You are designing the sliding tray of a 1U splice box. Datum: centreline, front panel's face y = 0, housing underside z = 0.

**Housing:** walls 430.6 apart; pads at x ±209 with tops at z 1.61; hold-downs over the sides, underside z 9.6, from |x| 210.9 outward. Stop edges (|x| 196.5 to 204.5, z 0 to 1.21) must catch the tray 221.5 behind the panel's face. The rear must pass tabs (|x| from 198, z 15.5 to 32.5) and a lip at z 40.4.

**Panel:** back at y 1.21; M2.5 screws at x ±206, z 8.7, and from below at x 0 and ±188, y 11.5. Port flanges reach y 5.6, down to z 3.2.

**Cassettes:** on an M5 stud at (0, 129), keyed by a 4.6 hole at x -30.

**Rear, y 243:** two M20 and two M25 glands, the M25 ones often already on their cables.

Loads: 100 N at the stops, 20 N of tools. Indoors, IP20, 4,000 a year.

One piece of 1.21 mm DC01 makes floor, rims, rear wall and front tabs: turret punched, four bends, powder coated. The floor starts at y 6, behind the port flanges.

The rims stand 0.5 mm off the walls and end at z 9, 0.6 under the hold-downs. Two lances, 5 wide and dropped 1.3, overlap the stop edges by 0.9. At 50 N each they see 73 Nmm on 1.22 mm³, 60 MPa, plus 8 direct.

The rear wall ends at z 39.5 to pass the lip, and is notched from |x| 197 to pass the tabs. That leaves the rear corners open, 18 mm wide beside each notch. IP20 must keep out a 12.5 mm ball, so the box misses it without a return on the housing at each rear corner. The housing's designer is asked for these two returns, at y 243, from the wall in to |x| 208 and from z 10 up to the roof. They leave 11 mm, or 11.5 with the tray against one wall, and clear its rims by 1 mm.

The M25 entries are slots open above, so a fitted gland drops in. The M20 holes lie in tabs cut free on three sides, which bend for slanted cables but are weak against stiff ones. A perforated middle tab and six floor bridges take ties.

Clinch nuts take the panel's screws. A half-sheared 4 mm pip, 0.7 high, keys the cassettes.

The model, in CadQuery:

```python
"""Drawer."""

import math
import cadquery as cq

T = 1.21
BEND = 2 * T  # outside radius; every inside radius is one thickness
HEIGHT = 43.6
BODY_W = 433
DEPTH = 243
SIDE_X = BODY_W / 2
TONGUE_Y = 20  # the housing's stop edge, behind the shut panel's face
PAD_H = 0.4
LOCK_X = 206
PULLED = 201.5  # the tray's travel, from shut to open
PLAY = 0.5  # for the powder coat
PANEL_Z = PAD_H
FOOT_SCREWS = [(x, 11.5) for x in (-188, 0, 188)]
FIXING_Z = 8.7
FIXING_CLINCH = 4.2
FLOOR_Z = PANEL_Z + T
FLOOR_TOP = FLOOR_Z + T
FLOOR_FRONT = 6  # the floor begins behind the adapters' flanges
DRAWER_L = DEPTH
FLOOR_REAR = DRAWER_L - BEND - 0.6
RIM_X, RIM_TOP = SIDE_X - T - PLAY, 9
STOP_X, STOP_W, STOP_L, STOP_DROP = 201, 5, 6, 1.3  # lanced down; lifting the panel by 20 takes it over the stop edge
STOP_Y = PULLED + TONGUE_Y
STOP_ROOT = STOP_Y + STOP_L - (math.sqrt(2) - 1) * STOP_DROP
WALL_X, WALL_RELIEF, WALL_TOP = 205, 6, 39.5  # the rear wall passes under the lip
FRONT_TAB_W, FRONT_TAB_TOP = 11, 14.5
SPARE_D, SPARE_HOLES = 4, [(197, 210), (197, 174), (176.5, 129), (136.5, 129)]
BRIDGES = [(177, 99, 90), (177, 198, 90), (104, 199, 50)]  # x, y, degrees from +x
BRIDGE_L, BRIDGE_W, BRIDGE_H = 22, 4, 2.5
STUD_Y = 129
STUD_D = 5
PIP_X, PIP_D, PIP_H = -30, 4, 0.7  # half-sheared, it keeps the cassettes from turning
GLAND_X, GLAND_Z, GLAND_D = 119, 19.5, 20.5
ENTRY_X, ENTRY_Z, ENTRY_W = 170.5, 21.5, 25.5
NOTCH_X, NOTCH_Z, NOTCH_D = 202.5, 17, 11
SLIT_W, HINGE_W = 2, 3
FOOT_SLIT = BEND + 0.2  # the slits under the tabs take the whole bend away
GLAND_TAB_X, GLAND_TAB_L, GLAND_TAB_TOP, GLAND_HINGE_L = 97.5, 44, 34, 15
ANCHOR_X, ANCHOR_TOP, ANCHOR_HINGE_L, ANCHOR_R = 51, 29, 44, 2.5
ANCHOR_PITCH, ANCHOR_COUNT, ANCHOR_Z = (10, 7), (10, 3), 16.5
SIDES = (-1, 1)


def both(points):
    """The points and their mirror images across x = 0."""
    return [(s * x, y) for x, y in points for s in SIDES]


def bent(section, *points):
    """Section of a bent sheet, from the corners of its middle line."""
    middle = [cq.Vector(*p) for p in points]
    for side in (middle, middle[::-1]):  # up one face of the sheet and back along the other
        along = [(b - a).normalized() for a, b in zip(side, side[1:])]
        out = [cq.Vector(-d.y, d.x) * (T / 2) for d in along]
        start, end = side[0] + out[0], side[-1] + out[-1]
        section = section.moveTo(start.x, start.y) if side is middle else section.lineTo(start.x, start.y)
        for i, corner in enumerate(side[1:-1]):
            setback = 1.5 * T * math.tan(along[i].getAngle(along[i + 1]) / 2)
            p = corner - along[i] * setback + out[i]
            q = corner + along[i + 1] * setback + out[i + 1]
            section = section.lineTo(p.x, p.y).tangentArcPoint((q.x, q.y), relative=False)
        section = section.lineTo(end.x, end.y)
    return section.close()


def rear_openings():
    """Cable entries of the rear wall, and the slits round the tabs that the installer bends."""
    wall = cq.Workplane("XZ", origin=(0, DRAWER_L, 0))

    def slit(x, z, length, height, centered):
        return wall.center(x, z).rect(length, height, centered=centered).extrude(FOOT_SLIT)

    foot = FLOOR_Z + FOOT_SLIT
    openings = (
        slit(0, 0, ANCHOR_X, foot, (False, False))
        .union(slit(ANCHOR_X, 0, HINGE_W, ANCHOR_TOP + SLIT_W / 2, (True, False)))
        .edges(cq.selectors.NearestToPointSelector((ANCHOR_X - HINGE_W / 2, DRAWER_L - FOOT_SLIT / 2, foot)))
        .fillet(ANCHOR_R)
        .union(slit(HINGE_W / 2, ANCHOR_TOP, ANCHOR_HINGE_L, SLIT_W, (False, True)))
        .union(slit(GLAND_TAB_X, 0, GLAND_TAB_L, foot, (False, False)))
        .union(slit(GLAND_TAB_X, 0, SLIT_W, GLAND_TAB_TOP + SLIT_W / 2, (True, False)))
        .union(slit(GLAND_TAB_X, GLAND_TAB_TOP, GLAND_TAB_L, SLIT_W, (False, True)))
        .union(slit(GLAND_TAB_X + GLAND_TAB_L, GLAND_Z, HINGE_W, GLAND_HINGE_L, (True, True)))
        .union(wall.center(GLAND_X, GLAND_Z).circle(GLAND_D / 2).extrude(FOOT_SLIT))
    )
    for x, z, width in ((ENTRY_X, ENTRY_Z, ENTRY_W), (NOTCH_X, NOTCH_Z, NOTCH_D)):
        entry = wall.center(x, HEIGHT).slot2D(2 * (HEIGHT - z) + width, width, 90).extrude(FOOT_SLIT)
        openings = openings.union(entry)
    anchors = wall.center(0, ANCHOR_Z).rarray(*ANCHOR_PITCH, *ANCHOR_COUNT).circle(SPARE_D / 2).extrude(FOOT_SLIT)
    return openings.union(openings.mirror("YZ")).union(anchors)


x, z, rear = RIM_X - T / 2, FLOOR_Z + T / 2, DRAWER_L - T / 2

# floor and rims
drawer = bent(
    cq.Workplane("XZ", origin=(0, FLOOR_FRONT, 0)), (-x, RIM_TOP), (-x, z), (x, z), (x, RIM_TOP)
).extrude(FLOOR_FRONT - DRAWER_L)
drawer = drawer.cut(
    cq.Workplane("XY", origin=(0, DRAWER_L, FLOOR_Z)).box(
        2 * (WALL_X + WALL_RELIEF), 2 * (DRAWER_L - FLOOR_REAR), T, centered=(True, True, False)
    )
)

# stops
drawer = drawer.cut(
    cq.Workplane("XY")
    .pushPoints(both([(STOP_X, STOP_ROOT - STOP_L / 2)]))
    .rect(STOP_W, STOP_L)
    .extrude(FLOOR_TOP)
)
for s in SIDES:
    stop = bent(
        cq.Workplane("YZ", origin=(s * STOP_X, 0, 0)),
        (STOP_ROOT + T, z),
        (STOP_ROOT, z),
        (STOP_ROOT - STOP_DROP, z - STOP_DROP),
        (STOP_Y, z - STOP_DROP),
    ).extrude(STOP_W / 2, both=True)
    drawer = drawer.union(stop)

# rear wall
rear_wall = bent(cq.Workplane("YZ"), (FLOOR_REAR, z), (rear, z), (rear, WALL_TOP)).extrude(WALL_X, both=True)
drawer = drawer.union(rear_wall).cut(rear_openings())

# tabs that carry the panel
for s in SIDES:
    tab = bent(
        cq.Workplane("YZ", origin=(s * LOCK_X, 0, 0)), (FLOOR_FRONT, z), (1.5 * T, z), (1.5 * T, FRONT_TAB_TOP)
    ).extrude(FRONT_TAB_W / 2, both=True)
    drawer = drawer.union(tab)
drawer = drawer.cut(
    cq.Workplane("XZ", origin=(0, T, 0))
    .pushPoints(both([(LOCK_X, FIXING_Z)]))
    .circle(FIXING_CLINCH / 2)
    .extrude(-T)
)

# holes of the floor
floor = cq.Workplane("XY", origin=(0, 0, FLOOR_Z))
for points, diameter in ((both(SPARE_HOLES), SPARE_D), ([(0, STUD_Y)], STUD_D), (FOOT_SCREWS, FIXING_CLINCH)):
    drawer = drawer.cut(floor.pushPoints(points).circle(diameter / 2).extrude(T))

pip = floor.center(PIP_X, STUD_Y).circle(PIP_D / 2).extrude(PIP_H)
drawer = drawer.union(pip.translate((0, 0, T))).cut(pip)

# bridges for cable ties
trapezoid = (
    cq.Workplane("XZ")
    .polyline(
        [
            (-BRIDGE_L / 2, 0),
            (BRIDGE_L / 2, 0),
            (BRIDGE_L / 2 - BRIDGE_H, BRIDGE_H),
            (BRIDGE_H - BRIDGE_L / 2, BRIDGE_H),
        ]
    )
    .close()
    .extrude(BRIDGE_W / 2, both=True)
)
for bridge_x, bridge_y, angle in BRIDGES:
    for s in SIDES:
        bridge = trapezoid.rotate((0, 0, 0), (0, 0, 1), s * angle).translate((s * bridge_x, bridge_y, FLOOR_Z))
        drawer = drawer.union(bridge.translate((0, 0, T))).cut(bridge)

result = drawer
```
